- Makes the joint tight where a metal tab leaves a heat-sealed battery pouch, and insulates the tab from the pouch's aluminium ply.
- The tab is 9 mm wide and 0.1 mm thick, nickel in one place and aluminium in the other. One design serves both.
- Datum: the pouch's top edge. The seal runs from the edge to 3.5 mm inside it, between two PP faces.
- The collar's outer end stands 2.5 mm outside the edge on one tab and 0.5 mm on the other. Its inner end must pass the seal by at least 0.5 mm in both places.
- Exposed to organic electrolyte, at up to 4.2 V.
- Two per cell, so 100,000 a year.

The collar must stick to metal on one side and fuse to PP on the other. Acid-modified PP does both. Film 0.1 mm thick is die-cut, folded round the tab and fused between hot jaws, which leaves no seam on one edge.

The length follows from the tab with more showing: 2.5 mm outside, 3.5 mm of seal and 1 mm beyond makes 7 mm. On the other tab the same piece reaches 3 mm past the seal.

At 13.5 mm wide, it has wings of 2.25 mm beside the tab, where film bonds to film and closes the leak path round the tab's edges. The wings are 0.2 mm thick and the middle 0.3 mm. Short ramps join these levels and thin the outer edges, so the pouch's PP can follow without a sharp step. The tab has 0.1 mm of insulation on each face.

The model, in CadQuery:

```python
"""Sealant collar. One film of sealant, folded round a tab and fused to it; y = 0 is its outer end."""

import cadquery as cq

RAMP = 0.3
LEAN = 1 / 3  # serves only to draw the pouch over the collar: its ramps move out by this much for each mm of laminate (skin); the collar has skin 0
TAB_W = 9
TAB_T = 0.1
COLLAR_W = 13.5
COLLAR_L, FILM = 7, 0.1


def collar_outline(skin=0):
    """Section of a sealant collar: two films thick at its wings, and a tab thicker in the middle."""
    half = [(COLLAR_W / 2, 0), (COLLAR_W / 2 - RAMP, 2 * FILM), (TAB_W / 2 + RAMP / 2, 2 * FILM), (TAB_W / 2, 2 * FILM + TAB_T)]
    half = [(x + LEAN * skin, z + skin) for x, z in half]
    return half + [(-x, z) for x, z in reversed(half)]


collar = (
    cq.Workplane("XZ")
    .polyline(collar_outline())
    .close()
    .moveTo(0, FILM + TAB_T / 2)
    .rect(TAB_W, TAB_T)
    .extrude(COLLAR_L)
)

result = collar
```
